- Two per fixture, one on each guide rail. Each carries a circuit board's side edge and steers the board onto its locating pins.
- Heights are from the rail's top face, sideways sizes from its centre line, in mm.
- Rail: 18 wide, with two countersunk M3 holes 4.5 either side of the centre line.
- Board: 1.6 thick, underside 15 up at rest, edge 3.5 inward of the centre line.
- The pins' tapered tips reach 19 up. They find their holes if the board is within 0.9 sideways.
- Loads: a board of up to 1 kg, shared with other supports, and a 100 N sideways knock.
- The board's edge must not be scratched.
- 20 a year, used indoors all day.

To steer the board, the rest must have it sideways before the pins do. So the fence rises to 22 mm, and its straight face reaches 20, one more than the pin tips. It stands 0.5 mm from the board's edge, inside the 0.9 mm that the pins accept. A 2 mm chamfer round the top leads the board in.

The block is milled from acetal, which won't mark the edge. It is as wide as the rail, 18 mm, and 26 long. A single step cut leaves a 6 mm ledge at 15 mm and a fence 12 mm thick.

Screws come from under the rail into M3 threads 8 mm deep, so no metal faces the board. A 100 N knock at 20 mm up pulls the farther screw with about 130 N, which that depth of thread can hold.

CAD program (build123d, mm):

```python
"""Edge rest."""

from build123d import *

PITCH = {2: 0.4, 3: 0.5, 4: 0.7, 5: 0.8, 6: 1.0}
DOWN = (0, 0, -1)
RIGHT = (1, 0, 0)


def pair(x, y, middle=0):
    """Two points, left and right of a middle line."""
    return [(middle - x, y), (middle + x, y)]


WORK_W = 213
WORK_H, WORK_PLAY = 20, 0.5  # the board's underside over the deck, on which the rail lies; the board's gap to the fence
GUIDE_X = 110
RAIL_W = 18
RAIL_T = 5
GUIDE_FIXINGS, GUIDE_THREAD = pair(4.5, 0), 8
LEDGE, FENCE = WORK_H - RAIL_T, WORK_W / 2 + WORK_PLAY - GUIDE_X
REST_L = 26
FENCE_H, FENCE_CHAMFER = 7, 2  # the edge rests' fences lead the board onto the locating pins


def underside(z=0):
    """A face that looks down. Patterns on it are mirrored in y."""
    return Plane((0, 0, z), x_dir=RIGHT, z_dir=DOWN)


def holes(plane, points, d, depth=None):
    with Locations(plane), Locations(*points):
        Hole(d / 2, depth)


def tapped(plane, points, d, depth):
    """Blind threads, drilled three pitches deeper."""
    holes(plane, points, d, depth)
    holes(plane, points, d - PITCH[d], depth + 3 * PITCH[d])


def block(xs, ys, zs, mode=Mode.ADD):
    with Locations(tuple(sum(span) / 2 for span in (xs, ys, zs))):
        Box(*(abs(b - a) for a, b in (xs, ys, zs)), mode=mode)


def across(size):
    return -size / 2, size / 2


with BuildPart() as rest:
    with BuildSketch():
        RectangleRounded(RAIL_W, REST_L, 2.5)
    extrude(amount=LEDGE + FENCE_H)
    block((-RAIL_W / 2, FENCE), across(REST_L), (LEDGE, LEDGE + FENCE_H), Mode.SUBTRACT)
    chamfer(rest.edges().group_by(Axis.Z)[-1], FENCE_CHAMFER)
    tapped(underside(), GUIDE_FIXINGS, 3, GUIDE_THREAD)

result = rest.part
```
